The steering actuator of an articulated tractor is held at each end by an upright pin between two level steel plates. Measured up from the lower plate's underside, the plates fill 0 to 12 mm and 78 to 90 mm, and are bored 20.2 mm. Between them sits the actuator's eye, 65 mm wide and bored 20.1 mm, which turns slowly on the pin. The force along the actuator reaches 7,000 N in both directions. The plates are welded in place, so their spacing varies a little. Mud and rain reach the joint, and it must come apart with hand tools. Twenty are needed a year.

The bores settle a diameter of 19.92 mm, so the question is strength and how the pin stays in. Each plate takes half the force, and shear is 3,500 / 312 = 11 MPa. Bending matters more, because the wide eye loads the pin between plate centres 78 mm apart: 3,500 × (39 - 16.25) = 80 N m, or 103 MPa. C45 bears that well.

The pin is turned from bar in one piece with a 28 mm head, 4 mm thick. Fitted head up, it stays in place even if its clip is lost. A 19 mm groove for a standard circlip starts 90.8 mm below the head, which leaves 0.8 mm for the welded plates' spacing. Zinc plating keeps rust off at first, but wears away where the eye turns, so the pin is greased when it is fitted and again each year, or rust could seize it.

The part in CadQuery (millimetres):

```python
"""Ram pin. z = 0 is the head's underside, which lies on the upper plate, 90 mm above the lower plate's underside; z runs down the fitted pin."""

import cadquery as cq

PLAY = 0.08  # off a shaft that runs in a bush
WELD_PLAY = 0.8  # along a pin, between welded faces
CIRCLIP = {12: (11.5, 1, 1.1, 16), 20: (19, 1.2, 1.3, 23.5), 35: (33, 1.5, 1.6, 42)}  # DIN 471: groove, thickness, groove width, outside
KNUCKLE_T = 12
KNUCKLE_Z = (425, 503)
PIN_D = 20
GRIP = KNUCKLE_Z[1] + KNUCKLE_T - KNUCKLE_Z[0] + WELD_PLAY
EDGE = 0.5  # lead-in chamfer on each open corner; circlip grooves stay sharp

groove, _, width, _ = CIRCLIP[PIN_D]

head = cq.Workplane("XY").circle((PIN_D + 8) / 2).extrude(-4).faces("|Z").edges().chamfer(EDGE)
shank = cq.Workplane("XY").circle((PIN_D - PLAY) / 2).extrude(GRIP + 5).faces(">Z").edges().chamfer(EDGE)
circlip_groove = cq.Workplane("XY").workplane(offset=GRIP).circle(PIN_D).circle(groove / 2).extrude(width)

result = head.union(shank).cut(circlip_groove)
```
